- The arm joins a drive wheel and a front caster of a 1,000 kg carrier, so that both stay on an uneven floor. The same arm should serve left and right.
- Datum: wheel axis; x forward, z up.
- Wheel reducer: on the inboard face at 0, 0; pilot 90, eight M8 on a 110 circle, the first 22.5° from level.
- The tyre's inner side lies 23 mm outboard of that face.
- Pivot hub: 44 outside, at x = 205, z = 0.
- Caster pad: 110 square, 12 thick, centred at x = 450, underside at z = 5, against the inboard face.
- Rubber stops: tops at z = −50, centred at x = 120 and 290, to be met at 3° of swing.
- A fixed bar crosses below at x = 330, top at z = −31.
- Two fixed gussets, 15 thick, cross below at x = 176.5 and 233.5, tops at z = −36.
- Worst loads: 3.6 kN up at the wheel; 3.8 kN at the caster, 210 ahead of the pivot and 65 inboard of the arm's middle.
- 600 a year.

Everything lies in one plane except the caster, so I cut the arm from flat plate: 20 mm S355, laser-cut, with the holes drilled and the reducer's and hub's seats bored in one set-up to keep them parallel. With no step on either face, reducer and pad can go on either, so one arm serves both sides.

Twenty millimetres leaves 3 mm to the tyre. At the pivot the plate is 87 mm deep. Less the hub's bore it has 13,000 mm³, and 3.8 kN × 210 mm gives 61 MPa. The caster's offset twists the nose with 0.25 kN m, about 45 MPa where the pad begins.

Round the reducer the outline has a 68 mm radius, which leaves 8.5 mm outside the screw holes. Two heels of 20 mm radius, 85 mm either side of the pivot, roll onto the rubber stops at 3°. The lower edge rises towards the nose and clears the fixed bar by 5 mm at full swing; beside the pivot it clears the gussets by 2 mm.

The part in CadQuery (millimetres):

```python
"""Rocker, drawn flat from the wheel axis at mid-thickness: X forward, Y up (the brief's z), Z through the plate."""

import math
import cadquery as cq

EDGE_BREAK = 0.3  # chamfer on the outline's edges
CLEAR = {3: 3.4, 4: 4.5, 5: 5.5, 6: 6.6, 8: 9, 10: 11, 12: 13.5, 16: 17.5}
BASE_Z = 36
BASE_T = 8
BASE_TOP = BASE_Z + BASE_T
CASTER_X = 450
CASTER_Y = 280
WHEEL_D = 200
AXLE_Z = WHEEL_D / 2
PIVOT_X = 205
SWING = 3
ROCKER_Y, ROCKER_T, ROCKER_R, ROCKER_HOLE = 345, 20, 68, (360, 8)
CASTER_PAD = 2 * (ROCKER_Y - CASTER_Y) - ROCKER_T
PIVOT_HUB_D = 44
LUG_W = 42
GUSSET_T = 15
GUSSET_X = [PIVOT_X + s * (LUG_W + GUSSET_T) / 2 for s in (1, -1)]
BUFFER, HEEL_X, HEEL_R = (30, 24, 6), 85, 20
HEEL_DROP = (AXLE_Z - BASE_TOP - BUFFER[2] - HEEL_R - HEEL_X * math.sin(math.radians(SWING))) / math.cos(math.radians(SWING))
REDUCER_PILOT = 90
REDUCER_PCD = 110
TAIL_ANGLE = 22.5
SIDES = (1, -1)


def polar(r, degrees):
    return r * math.cos(math.radians(degrees)), r * math.sin(math.radians(degrees))


def circle_of(pcd, count, start=0):
    return [polar(pcd / 2, start + 360 * k / count) for k in range(count)]


ROCKER_HOLES = circle_of(REDUCER_PCD, 8, TAIL_ANGLE)

nose, heel = CASTER_X + CASTER_PAD / 2, PIVOT_X + HEEL_X
outline = (
    cq.Sketch()
    .polygon([(0, -32), (GUSSET_X[0], -32), (heel, -21), (nose, -12), (nose, 25), (PIVOT_X, 55), (0, 30), (0, -32)])
    .push([(0, 0)])
    .circle(ROCKER_R)
    .reset()
    .push([(PIVOT_X + s * HEEL_X, -HEEL_DROP) for s in SIDES])  # heels that meet the buffers
    .circle(HEEL_R)
    .reset()
    .clean()
)

part = (
    cq.Workplane("XY")
    .workplane(offset=-ROCKER_T / 2)
    .placeSketch(outline)
    .extrude(ROCKER_T)
    .faces("|Z")
    .edges()
    .chamfer(EDGE_BREAK)
)
part = (
    part.faces(">Z")
    .workplane(origin=(0, 0, 0))
    .pushPoints([*ROCKER_HOLES, ROCKER_HOLE])
    .hole(CLEAR[8])
    .pushPoints([(0, 0)])
    .hole(REDUCER_PILOT)
    .pushPoints([(PIVOT_X, 0)])
    .hole(PIVOT_HUB_D)
)

result = (
    part.edges("%CIRCLE")
    .filter(lambda e: e.IsClosed() and e.radius() > CLEAR[8])
    .chamfer(0.5)
)
```
